We need the rubbing piece of an adjustable brake in a window stay. It travels with a slider over the flat stainless floor of a rail, which is the datum. A steel plate in the slider has its underside 0.7 mm above the floor. Over the pad the plate has a conical hollow, 9.9 mm wide at its mouth, narrowing to 7.5 mm at its roof, 1.2 mm further up. Through the roof comes an M5 screw with a flat end, which presses the pad down with 30 to 250 N.

The pad must follow the slider both ways without tipping or jamming. Each opening and closing is 220 mm of rubbing, 25,000 times, in damp and dust. Yearly need: 200,000.

The life is 5.5 km of rubbing on stainless steel, so I choose glass-filled nylon, moulded flat with nothing undercut.

A disc of 9.4 mm nearly fills the hollow and spreads 250 N over 69 mm², or 3.6 MPa. It is 1.7 mm thick: a straight rim of 0.7 mm, then a 45 degree cone that follows the hollow with 0.25 mm of side clearance. The roof stays 0.2 mm above it, so the screw does the pressing, not the plate.

A recess 5.4 mm wide and 0.4 mm deep centres the screw's end and leaves 1.3 mm of nylon under it.

The part in CadQuery (millimetres):

```python
"""Friction pad."""

import cadquery as cq

RUN = 0.2
SCREW_D = 5
PAD_D = 9.4
PAD_RIM = 0.7
PAD_T = 1.7
PAD_FLOOR = 1.3

# Lies in the hollow of the slider's steel plate; the screw presses it onto the rail's floor
pad = (
    cq.Workplane("XY")
    .circle(PAD_D / 2)
    .extrude(PAD_T)
    .faces(">Z")
    .edges()
    .chamfer(PAD_T - PAD_RIM)
    .faces(">Z")
    .workplane()
    .hole(SCREW_D + 2 * RUN, PAD_T - PAD_FLOOR)
)

result = pad
```
